Under a sheet hood at the end of a tilting machine-tool table, a gas spring swings from a low pivot. The hood is open below. Needed, 50 times a year: a floor that keeps chips and splashing coolant out and lets out what still gets in.

Datum: the mill's table, directly under the tilt axis.
- Front wall of the hood: inner face 167 mm in front of the axis, lower edge 148 mm high.
- Rear wall: inner face 295.5 mm behind the axis, lower edge 20 mm high.
- Both walls are 1.5 mm stainless sheet, 96 mm long between a housing and an end plate.
- Spring: pivot 255 mm behind the axis and 52 mm high, with an eye 36 mm across. Its 40 mm tube leans up to 47.5° from vertical, toward the axis.
- Post: carries the spring's pivot, on the same centre, from the machine's end into the hood. It is 38 mm thick, with a hexagon 41 mm across flats at its root.
- The floor carries no load.

The floor has to join a front edge at 148 mm height to a rear edge at 20, and stay clear of the spring and its post. It runs level from the front wall to 80 mm behind the axis, falls to 20 mm height at 230, and runs level again to the rear wall.

The fall is 128 mm in 150, or 49.5° from vertical. The spring leans up to 47.5°, so sheet and spring lie almost parallel there. The spring's eye stays 39 - 18 = 21 mm from the slope and 30.5 - 18 = 12.5 mm above the level foot. The post's hexagon comes nearest: it measures 41 / cos 30° = 47.3 mm over its corners, which leaves 30.5 - 23.7 = 6.8 mm above the foot. Both clear the floor.

Coolant on the slope runs to the low foot, where a 6 mm hole drains it.

I use 1.52 mm 304 sheet, the same steel as the hood, so the two weld together and neither rusts. It is cut by laser and bent twice at 2 mm inside radius. The long cut edges are broken by 0.3 mm; the two ends that butt against the walls stay square for the weld.

CAD program (FreeCAD, mm):

```python
"""Balance floor."""

import math

import FreeCAD as App
import Part
from FreeCAD import Vector

HALF_W = 167  # from the tilt axis to the front wall's inner face
SHEET, SHEET_BREAK = 1.52, 0.3  # the stainless covers; their cut edges are brushed off
BEND_R = 2
BASE_X = 668
BALANCE_X, BALANCE_Z, TAIL_Y, TAIL_Z = 764, 148, 297, 20
FLOOR_Y, DRAIN_D = (80, 230), 6  # where the balance hood's floor slopes, and the drain at its foot

SLOPE = math.atan2(BALANCE_Z - TAIL_Z, FLOOR_Y[1] - FLOOR_Y[0])


def bend(centre, r):
    """Three points of a bend, from its level end to its sloping end; r < 0 for a bend below its centre."""
    return [centre + Vector(0, r * math.sin(a), r * math.cos(a)) for a in (0, SLOPE / 2, SLOPE)]


def skin(upper_r, lower_r):
    """One side of the sheet, from the level floor down to the tail."""
    t = math.tan(SLOPE / 2)
    outer_r = BEND_R + SHEET
    upper = Vector(-BALANCE_X, FLOOR_Y[0] - BEND_R * t, BALANCE_Z - BEND_R)
    lower = Vector(-BALANCE_X, FLOOR_Y[1] + outer_r * t, TAIL_Z + outer_r)
    a, b, c = bend(upper, upper_r)
    f, e, d = bend(lower, -lower_r)
    return [
        Part.LineSegment(Vector(-BALANCE_X, -HALF_W, a.z), a),
        Part.Arc(a, b, c),
        Part.LineSegment(c, d),
        Part.Arc(d, e, f),
        Part.LineSegment(f, Vector(-BALANCE_X, TAIL_Y - SHEET, f.z)),
    ]


def balance_floor():
    """The floor of the hood round the gas spring."""
    under = skin(BEND_R, BEND_R + SHEET)
    over = skin(BEND_R + SHEET, BEND_R)
    tail_end = Part.LineSegment(under[-1].EndPoint, over[-1].EndPoint)
    level_end = Part.LineSegment(over[0].StartPoint, under[0].StartPoint)
    curves = under + [tail_end] + over[::-1] + [level_end]
    wire = Part.Wire([curve.toShape() for curve in curves])
    return Part.Face(wire).extrude(Vector(BALANCE_X - BASE_X, 0, 0))


floor = balance_floor()

# the ends stay square for the weld
brushed = [e for e in floor.Edges if e.BoundBox.XLength < 0.01 and abs(e.Length - SHEET) > 0.001]
floor = floor.makeChamfer(SHEET_BREAK, brushed)

drain = Vector(-(BASE_X + BALANCE_X) / 2, (FLOOR_Y[1] + TAIL_Y) / 2, TAIL_Z - 2)
floor = floor.cut(Part.makeCylinder(DRAIN_D / 2, SHEET + 3, drain))

result = floor
Part.show(result)
```
